Design the lid that closes a micro servo from below and keeps its circuit board in place. The body above it is 22.6 x 12.2 mm and ends 4.2 mm above the servo's underside, with a tongue 0.5 mm lower, set in 0.46 mm. The board, 20.1 x 9.7 mm with its corners cut out to a radius of 1.8 mm about the screws, has its underside at 2.65 mm and carries solder joints there. A motor's can, 10 mm across with flats 8 mm apart at its left and right, stands 6.05 mm left of the middle and reaches down to 3.45 mm. Four 1 mm screws, heads 1.7 x 0.6 mm, enter from below on 19.8 x 9.4 mm; nothing may stand out underneath. Three 1.2 mm cores lie side by side in a notch of the body's right end, 3.8 mm wide and 1.2 mm high from the seam, and must not pull out. The body has a notch 2.3 mm wide and 1.06 mm high in its back, 5 mm right of the middle. Bench workers fit 100,000 a year by hand.

Hand assembly at this rate invites a lid put on the wrong way round. A 2 mm key rises 1 mm above the rim at the back and enters the body's notch; turned round, the lid stands on it, visibly open.

The lid is a shallow ABS tray, injection moulded, with walls and floor of 1.05 mm. A rebate in the rim takes the tongue. Four short ledges along the long walls end 0.15 mm under the board, so it can't back out, and they reach in only 0.7 mm to stay clear of the joints. The wall is hollowed where the motor comes down.

The screw seats are 0.7 mm deep for 0.6 mm heads. On the right rim a ridge 0.2 mm high presses the three cores into their notch, which gives strain relief without another piece.

The part in build123d (millimetres):

```python
"""Bottom cover. Origin in its underside."""

from build123d import *

DRAFT = 0.5  # degrees, on the tall walls; lips and small bores are straight
PLAY = 0.06  # a side, where moulded pieces locate each other
CLEAR = 0.15  # where pieces must not touch
CASE_L, CASE_W, CASE_R = 22.6, 12.2, 0.4  # at the seam; the draft narrows it to 22.5 x 12.1 at the underside
WALL = 1.05
LOWER_SEAM = 4.2
UPPER_SEAM = 16
EDGE_R, INNER_R = 0.2, 0.3
OUTPUT_X = 5.25
TONGUE_H, TONGUE_STEP = 0.5, 0.4  # stepped lip of the lower seam
KEY_X, KEY_W, KEY_H = 5, 2, 1  # in the back of the lower seam: the bottom cover closes one way round only
SCREW_PITCH_X, SCREW_PITCH_Y, CORNER_BOSS_D = 19.8, 9.4, 3.2
SCREW_HOLE = 1.12
SCREW_SEAT_D = 1.85
SCREW_SEAT_Z = 0.7
DECK_UNDER = UPPER_SEAM - WALL
LEDGE_W, LEDGE_REACH, LEDGE_X = 1.1, 0.7, (-2.6, 3.8)  # under the board
MESHES = [
    (0.2, 5.3, (9, 0.5, 2.35), (44, -0.5, 9.05)),
    (0.25, 6, (9, 0.75, 3), (38, -0.22, 10)),
    (0.35, 6, (8, 0.45, 3.75), (26, -0.3, 9.65)),
    (0.4, 6, (7, 0.45, 3.85), (22, 0.1, 9.75)),  # the servo's gears; only their centre distances, second in each row, count here: they place the motor
]
CENTRES = [centres for _, centres, *_ in MESHES]
PIN_X = OUTPUT_X - CENTRES[3]
MOTOR_X = PIN_X - CENTRES[0]
MOTOR_D = 10
MOTOR_FLATS = 8
MOTOR_L = 11.5
MOTOR_PLAY = 0.2
BOARD_T = 0.8
BOARD_TOP = DECK_UNDER - MOTOR_L
BOARD_Z = BOARD_TOP - BOARD_T
WIRE_D = 1.2
LEAD_PINCH = 0.2
BASE = (Align.CENTER, Align.CENTER, Align.MIN)


def level(z):
    return Plane.XY.offset(z)


def drafted(outline, height, angle=DRAFT, radius=0.0):
    """A sketch extruded up or down by height, its sides leaning in by the draft and its far edges rounded."""
    neutral = Plane((0, 0, outline.vertices()[0].Z), z_dir=(0, 0, height))
    prisms = [Solid.extrude(face, (0, 0, height)) for face in outline.faces()]
    prisms = [prism.draft([side for side in prism.faces() if abs(side.normal_at().Z) < 0.5], neutral, angle) for prism in prisms]
    return [prism.fillet(radius, prism.edges().group_by(Axis.Z)[-1 if height > 0 else 0]) if radius else prism for prism in prisms]


def corners():
    """The places of the four case screws."""
    return GridLocations(SCREW_PITCH_X, SCREW_PITCH_Y, 2, 2)


def case_outline(inset=0.0, z=0.0):
    with BuildSketch(level(z)) as outline:
        RectangleRounded(CASE_L - 2 * inset, CASE_W - 2 * inset, CASE_R)
    return outline.sketch


def room_outline(inset=0.0, z=0.0, motor=False):
    """The inside of the case between its corner bosses, which are hollowed where the motor stands."""
    with BuildSketch(level(z)) as outline:
        Rectangle(CASE_L - 2 * (WALL + inset), CASE_W - 2 * (WALL + inset))
        with corners():
            Circle(CORNER_BOSS_D / 2 + inset, mode=Mode.SUBTRACT)
        if motor:
            with Locations((-CASE_L / 2, 0)):
                Rectangle(CORNER_BOSS_D, CASE_W, mode=Mode.SUBTRACT)
            add(motor_outline(MOTOR_PLAY).moved(Pos(MOTOR_X, 0)))
    return outline.sketch


def motor_outline(grow=0.0):
    with BuildSketch() as outline:
        Circle(MOTOR_D / 2 + grow)
        Rectangle(MOTOR_FLATS + 2 * grow, 2 * MOTOR_D, mode=Mode.INTERSECT)
    return outline.sketch


with BuildPart() as cover:
    add(drafted(case_outline(z=LOWER_SEAM), -LOWER_SEAM, radius=EDGE_R))
    add(drafted(room_outline(z=LOWER_SEAM), WALL - LOWER_SEAM, radius=INNER_R), mode=Mode.SUBTRACT)
    extrude(motor_outline(CLEAR).moved(Pos(MOTOR_X, 0, BOARD_TOP - CLEAR)), LOWER_SEAM, mode=Mode.SUBTRACT)
    # Rebate for the middle case's tongue
    extrude(case_outline(TONGUE_STEP, LOWER_SEAM), -TONGUE_H - PLAY, mode=Mode.SUBTRACT)
    # A ridge on the rim pinches the lead in its notch
    with BuildSketch(Plane.XZ):
        with Locations((CASE_L / 2 - TONGUE_STEP / 2, LOWER_SEAM)):
            Trapezoid(TONGUE_STEP, LEAD_PINCH, 70, align=(Align.CENTER, Align.MIN))
    extrude(amount=1.5 * WIRE_D, both=True)
    # The key; turned round, the cover stands on it, wide open
    with BuildSketch(level(LOWER_SEAM - TONGUE_H - PLAY)), Locations((KEY_X, CASE_W / 2 - PLAY)):
        Rectangle(KEY_W, WALL - PLAY, align=(Align.CENTER, Align.MAX))
    extrude(amount=TONGUE_H + PLAY + KEY_H)
    chamfer(cover.edges().group_by(Axis.Z)[-1], EDGE_R)
    # Ledges that keep the board, and the motor that stands on it, from backing out
    with BuildSketch(level(WALL)):
        with Locations([(x, 0) for x in LEDGE_X]):
            Rectangle(LEDGE_W, CASE_W - WALL)
        Rectangle(CASE_L, CASE_W - 2 * (WALL + LEDGE_REACH), mode=Mode.SUBTRACT)
    extrude(amount=BOARD_Z - CLEAR - WALL)
    with corners():
        Cylinder(SCREW_HOLE / 2, LOWER_SEAM, align=BASE, mode=Mode.SUBTRACT)
        Cylinder(SCREW_SEAT_D / 2, SCREW_SEAT_Z, align=BASE, mode=Mode.SUBTRACT)

result = cover.part
```
